- Covers the round driver board at the rear end of a robot's joint drive, and clamps it to the motor housing.
- Datum: centre of the board's outer face, z away from the board.
- Board: 65.6 mm across, 1.6 thick, on the end of a housing that is 66 mm across or more. Three 3.2 mm holes on a 60 mm circle, at 60, 180 and 300°, lie over M3 threads in the housing.
- A socket 5.4 mm high lies at x = 19 to 29, y = ±7.8. Its plug comes in from outside along x.
- Other components are lower.
- A cable of up to 8.8 mm leaves along the axis, through a bought grommet for a 13 mm hole that stands out 1.5 mm.
- In the tightest joint the next piece is at z = 10.9.
- In another joint the housing slides into a bore of 66.2 mm, with the cap on it.
- 350 a year, in dry air.

Nearly everything here is round, so the cap is turned from 6061 bar, finished on the mill and anodised. It is 65.6 mm across, like the board, and 8.9 high; with the grommet it ends at z = 10.4, inside the 10.9. At the housing's 66 mm it would have only 0.1 mm all round in the 66.2 mm bore, while its 3.4 mm screw holes let it shift by 0.2, so it could jam there. At 65.6 mm it stays within the housing's 66 even when it has shifted.

The floor is 2 mm thick and leaves 6.9 mm over the board, 1.5 more than the socket needs. A 5.8 mm wide rim presses the board's edge on to the housing. An 18 mm wide gap in the wall lets the plug in, under a closed floor.

Three M3 × 12 screws pass cap and board. Their heads lie in notches 3 mm deep, flush with the end, and the notches run out sideways. They are deeper than the floor and reach in to a radius of 26.5 mm, where the wall, at 27, would leave a slit. A step inside, 50 mm across, closes it.

CAD program (FreeCAD, mm):

```python
"""Module cap. Covers the board. Here z = 0 lies in the joint's gear and z runs against the brief's: the board's outer face is at z = -53.1, and the cap's end at -62."""

import math
import FreeCAD as App
import Part
from FreeCAD import Vector

Z = Vector(0, 0, 1)
ORIGIN = Vector(0, 0, 0)


def turned(*corners):
    """A solid of revolution about Z through corners (diameter, z); a third number chamfers that corner."""
    points = []
    for before, corner, after in zip(corners[-1:] + corners, corners, corners[1:] + corners[:1]):
        here, *others = [Vector(c[0] / 2, 0, c[1]) for c in (corner, before, after)]
        points += [here + (other - here).normalize() * corner[2] for other in others] if len(corner) > 2 else [here]
    return Part.Face(Part.makePolygon(points + points[:1])).revolve(ORIGIN, Z, 360)


BOARD_Z, BOARD_T, CAP_Z, REAR_D, REAR_BORE, BOARD_BORE = -51.5, 1.6, -62, 66, 54, 13
BOARD_D = REAR_D - 0.4  # the cap is as wide as the board, and stays within the housing when it shifts on its screws
CAP_PCD, CAP_ANGLES = 60, (60, 180, 300)
SCREW_HOLE, NOTCH_R = 3.4, 3.5

rim = BOARD_Z - BOARD_T
cap = turned(
    (REAR_BORE - 4, CAP_Z + 2), (REAR_BORE - 4, CAP_Z + 5), (REAR_BORE, CAP_Z + 5), (REAR_BORE, rim, 0.5),
    (BOARD_D, rim, 0.5), (BOARD_D, CAP_Z),
    (BOARD_BORE, CAP_Z, 0.5), (BOARD_BORE, CAP_Z + 2, 0.5),
)

# screw holes
for a in CAP_ANGLES:
    x, y = CAP_PCD / 2 * math.cos(math.radians(a)), CAP_PCD / 2 * math.sin(math.radians(a))
    cap = cap.cut(Part.makeCylinder(SCREW_HOLE / 2, BOARD_Z - CAP_Z - 3 + 0.02, Vector(x, y, CAP_Z + 3 - 0.01)))

# the heads lie in notches
u0, u1 = CAP_PCD / 2, 40
a0, a1 = Vector(u1, -NOTCH_R, CAP_Z), Vector(u0, -NOTCH_R, CAP_Z)
b0, b1 = Vector(u0, NOTCH_R, CAP_Z), Vector(u1, NOTCH_R, CAP_Z)
outline = Part.Wire([
    Part.LineSegment(a0, a1).toShape(),
    Part.Arc(a1, Vector(u0 - NOTCH_R, 0, CAP_Z), b0).toShape(),
    Part.LineSegment(b0, b1).toShape(),
    Part.LineSegment(b1, a0).toShape(),
])
notch = Part.Face(outline).extrude(Vector(0, 0, 3))
for a in CAP_ANGLES:
    cap = cap.cut(notch.rotated(ORIGIN, Z, a))

# 0.5 chamfer round the outer end, with the tool's seam in a notch
bevel = turned((BOARD_D - 2, CAP_Z - 0.5), (BOARD_D + 1, CAP_Z + 1), (BOARD_D + 1, CAP_Z - 0.5))
cap = cap.cut(bevel.rotated(ORIGIN, Z, 180))

# cable way
way = Part.makeBox(20, 18, -(CAP_Z + 2), Vector(20, -9, CAP_Z + 2))
way = way.makeFillet(3.2, [e for e in way.Edges if e.BoundBox.XLength > 19])
cap = cap.cut(way)

result = cap.removeSplitter()
Part.show(result)
```
